Two fixed steel axles in a small servo stand with their ends in a glass-filled polyamide case. Each end needs a seat that spreads its load into the plastic.
- Axle: 1.59 mm in diameter, hardened, with rounded ends; it doesn't turn. It is pushed in by hand and must stand without noticeable tilt.
- Case: blind moulded holes, 3.0 mm in diameter and 1.8 to 1.9 mm deep.
- A steel gear turns on the axle. Its end face lies 2.1 to 2.2 mm from the floor of the hole and must not rub on the plastic.
- Worst side load: 190 N at one end, at stall.
- Greased and sealed in. 80,000 a year.

Directly in the plastic, the axle would press with 190 / (1.59 × 2) = 60 MPa, and polyamide creeps. A bush 3.03 mm across, bearing over about 1.6 mm inside the hole, brings that down to 39 MPa.

It is turned from free-cutting brass C360 bar. A straight knurl on the outside grips the hole, with 0.03 mm of press at its mean diameter.

The length is 2 mm, so the bush stands 0.1 to 0.2 mm proud of the plastic. The gear then runs against brass, with at least 0.1 mm of end play.

The bore is 1.6 mm, which leaves the axle 0.01 mm of play. For that fit it is reamed, in the same set-up as the turning. Chamfers of 0.2 mm in the bore guide the axle in, and 0.15 mm outside guide the bush into its hole.

The model, in CadQuery:

```python
"""Bush."""

import cadquery as cq

LEAD_IN = 0.15
BUSH_D, BUSH_BORE, BUSH_L, BUSH_PRESS, BUSH_LEAD_IN = 3, 1.6, 2, 0.03, 0.2

# Its outside has a straight knurl, and is drawn plain at the mean diameter
bush = (
    cq.Workplane("XY")
    .circle((BUSH_D + BUSH_PRESS) / 2)
    .extrude(BUSH_L)
    .edges("%CIRCLE")
    .chamfer(LEAD_IN)
    .faces(">Z")
    .workplane()
    .hole(BUSH_BORE)
    .edges("%CIRCLE")
    .edges(cq.selectors.RadiusNthSelector(0))
    .chamfer(BUSH_LEAD_IN)
)

result = bush
```
